Liquid spilled over a heated tube block must not run down between the block and the plastic tray round it. The block's wall is 110 x 78 mm with 2 mm corners and four screw lugs, 8 mm wide, at x = ±26, out to y = ±47 with 3.5 mm blends; it rises from a 116 x 100 mm flange, over which the tray's deck is held at a gap of 2.25 mm by 7 mm bosses at (±48, ±46), its opening 0.4 mm outside the wall. The seal sees 100 °C, water and 70% ethanol, is not disturbed in normal cleaning, and is needed 2,000 times a year.

At 100 °C silicone is the safe rubber. The gap is fixed by hard bosses and the tray is thin plastic, so the seal has to be soft: closed-cell sponge, which gives under far less force than solid rubber and won't bow the deck between its screws.

The sheet is 3 mm thick. In the 2.25 mm gap it is squeezed by 0.75 mm, a quarter, which takes up unevenness in the moulded deck.

The ring is 3 mm wide. Its inner edge follows the block's wall, lugs included, which locates it without glue, and its outer edge stays on the flange. The deck covers 2.6 mm of that width. Along the straight sides it passes the bosses with 0.5 mm to spare. With one thickness and a flat outline, it is cut from sheet on a steel-rule die.

CAD program (FreeCAD, mm):

```python
"""Gasket. Drawn at its free thickness; the tray's deck squeezes it to 2.25 mm."""

import math

import FreeCAD as App
import Part
from FreeCAD import Vector

LUG_R = 4
LUG_BLEND = 3.5
BLOCK = (110, 78)
BLOCK_R = 2
GASKET_W = 3
GASKET_T = 3
BLOCK_SCREWS = [(x, y) for x in (-26, 26) for y in (-43, 43)]


def line(x1, y1, x2, y2):
    return Part.LineSegment(Vector(x1, y1, 0), Vector(x2, y2, 0)).toShape()


def arc(x, y, r, start, end):
    """An arc about (x, y), between two angles in degrees."""
    points = [
        Vector(x + r * math.cos(math.radians(a)), y + r * math.sin(math.radians(a)), 0)
        for a in (start, (start + end) / 2, end)
    ]
    return Part.Arc(*points).toShape()


def plate_outline(grow=0):
    """The outline of the block's wall with its four screw lugs, moved outward by grow."""
    w = BLOCK[0] / 2 + grow
    h = BLOCK[1] / 2 + grow
    r = BLOCK_R + grow
    lug = LUG_R + grow
    blend = LUG_BLEND - grow  # the blends are hollow, so they shrink

    # the left side and the top; the other half is the same, turned by 180 degrees
    half = [line(-w, r - h, -w, h - r), arc(r - w, h - r, r, 180, 90)]
    start = r - w
    for x, y in BLOCK_SCREWS[1::2]:
        left = x - lug - blend
        right = x + lug + blend
        half += [
            line(start, h, left, h),
            arc(left, h + blend, blend, -90, 0),
            line(x - lug, h + blend, x - lug, y),
            arc(x, y, lug, 180, 0),
            line(x + lug, y, x + lug, h + blend),
            arc(right, h + blend, blend, 180, 270),
        ]
        start = right
    half += [line(start, h, w - r, h), arc(w - r, h - r, r, 90, 0)]

    other = [e.rotated(Vector(0, 0, 0), Vector(0, 0, 1), 180) for e in half]
    return Part.Face(Part.Wire(half + other))


gasket = plate_outline(GASKET_W).extrude(Vector(0, 0, GASKET_T))
gasket = gasket.cut(plate_outline().extrude(Vector(0, 0, GASKET_T)))

result = gasket
Part.show(result)
```
